We need the pinion that turns the table of a 2,500 kg welding positioner. Datum: the upper face of the support bearing's inner ring, on the pinion shaft's axis.

- It drives a slewing ring with 94 outside teeth, module 6, 20°, at 357 mm centres. The ring's teeth stand from 3 to 53 mm up.
- The shaft's seat is 55.08 mm, with two opposed keys 16 × 10 × 63. The shaft's head clamps the pinion 72 mm up.
- Around the bearing lies a fixed bush whose top is 2 mm up, with an 88 mm opening.
- Above 63 mm the turning hub comes within 85 mm of the axis.

Table torque is 6 kN m, 9 kN m at peak, reversing, at up to 4.6 rpm on the pinion. There must be no play on the shaft. Open teeth, greased, some dust. 120 a year.

Centres and module fix the tooth count: 2 × 357 / 6 − 94 = 25. The ring's pitch radius is 282 mm, so the teeth carry 21.3 kN, and 31.9 kN at peak. Over the ring's 50 mm, with a form factor of 0.34, bending is 209 and 313 MPa. That calls for 42CrMo4 with induction-hardened teeth.

The blank is turned, hobbed and broached. The bore is ground to 55 mm after hardening, so the pinion shrinks on to the 55.08 mm seat without play. The two keys back up the shrink fit.

The teeth are 54 mm wide and cover the ring's whole face. Below them a hub 68 mm across and 3 mm long fits inside the bush's opening and lifts the teeth 1 mm clear of its top. Above them a 90 mm hub, 15 mm long, fills the height to the shaft's head, gives the keys their length and stays well inside the 85 mm radius.

CAD program (build123d, mm):

```python
"""Rotation pinion."""

from math import cos, degrees, pi, radians, sin, tan
from build123d import *

PINION_BORE = 55
KEY_55 = (16, 10, 6, 4.3)
KEYWAY_R = 0.5
TURN_M = 6
TURN_TEETH = 25
TURN_BACKLASH = 0.1
TURN_FACE = 54
TURN_HUBS = ((68, 3), (90, 15))  # under and over the teeth: diameter and length
TURN_HUB_L = TURN_FACE + TURN_HUBS[0][1] + TURN_HUBS[1][1]
LEAD_IN = 1
Z = Vector(0, 0, 1)
CUT = Mode.SUBTRACT
UP = (Align.CENTER, Align.CENTER, Align.MIN)


def polar(r, angle, centre=(0, 0)):
    return centre[0] + r * cos(radians(angle)), centre[1] + r * sin(radians(angle))


def at(origin, z=Z, x=None):
    return Location(Plane(origin, x_dir=x, z_dir=z))


def rods(d, starts, way, length, mode=Mode.ADD):
    with Locations(*(at(start, way) for start in starts)):
        Cylinder(d / 2, length, align=UP, mode=mode)


def disc(d, z0, z1, mode=Mode.ADD, points=((0, 0),)):
    rods(d, [(*p, min(z0, z1)) for p in points], Z, abs(z1 - z0), mode)


def outline(points, radius=0, plane=Plane.XY):
    with BuildSketch(plane) as shape:
        with BuildLine():
            Polyline(*points, close=True)
        make_face()
        if radius:
            fillet(shape.vertices(), radius)
    return shape.sketch


def rounded(u, v, radius, points=((0, 0),), plane=Plane.XY):
    with BuildSketch(plane) as shape:
        with Locations(*points):
            RectangleRounded(u, v, radius)
    return shape.sketch


def turned(profile, mode=Mode.ADD):
    """Revolves a list of (radius, z) about z."""
    revolve(outline(profile, plane=Plane.XZ), Axis.Z, mode=mode)


def tip_radius(module, teeth, shift=0):
    return module * (teeth / 2 + 1 + shift)


def gear(module, teeth, shift=0):
    """Involute teeth of 20 degrees with a hobbed root; a gap lies on +x."""
    pitch_r, flank, hob_r = module * teeth / 2, radians(20), 0.2 * module
    root = (1.25 - shift) * module

    def width(depth):
        return pi * module / 4 + TURN_BACKLASH / 2 - (depth + shift * module) * tan(flank)

    def rolled(u, depth, normal):
        across = depth / tan(normal)
        return Vector(pitch_r - depth, across).rotate(Axis.Z, degrees((u - across) / pitch_r))

    land = width(root) - hob_r * tan(pi / 4 - flank / 2)
    foot = [rolled(land + hob_r * cos(a), root - hob_r + hob_r * sin(a), a) for a in map(radians, (90, 65, 45, 33, 25, 20))]
    start, end, tip = root - hob_r * (1 - sin(flank)), -(1 + shift) * module, tip_radius(module, teeth, shift)
    while rolled(width(end), end, flank).length > tip + 1e-6:
        end += (rolled(width(end), end, flank).length - tip) / 2
    face = [rolled(width(d), d, flank) for d in (start + (end - start) * k / 5 for k in range(6))]
    step = 360 / teeth
    side = [Edge.make_spline(foot), Edge.make_spline(face)]
    tooth = [Edge.make_line((foot[0].X, -foot[0].Y), foot[0]), *side, Edge.make_three_point_arc(face[-1], polar(tip, step / 2), Vector(face[-1].X, -face[-1].Y).rotate(Axis.Z, step)),
             *(edge.mirror(Plane.XZ).rotate(Axis.Z, step) for edge in reversed(side))]
    return Face(Wire([edge.rotate(Axis.Z, k * step) for k in range(teeth) for edge in tooth]))


def keyed_bore(d, key, z0, z1, keys=1):
    c = LEAD_IN
    turned([(0, z0), (d / 2 + c, z0), (d / 2, z0 + c), (d / 2, z1 - c), (d / 2 + c, z1), (0, z1)], CUT)
    reach = d / 2 + key[3]
    extrude(rounded(keys * reach, key[0], KEYWAY_R, [(reach - keys * reach / 2, 0)], Plane.XY.offset(z0)), z1 - z0, mode=CUT)


(low_d, low), (high_d, high) = TURN_HUBS
with BuildPart() as pinion:
    extrude(Pos(0, 0, low) * gear(TURN_M, TURN_TEETH), TURN_FACE)
    disc(low_d, 0, low)
    disc(high_d, TURN_HUB_L - high, TURN_HUB_L)
    keyed_bore(PINION_BORE, KEY_55, 0, TURN_HUB_L, 2)

result = pinion.part
```
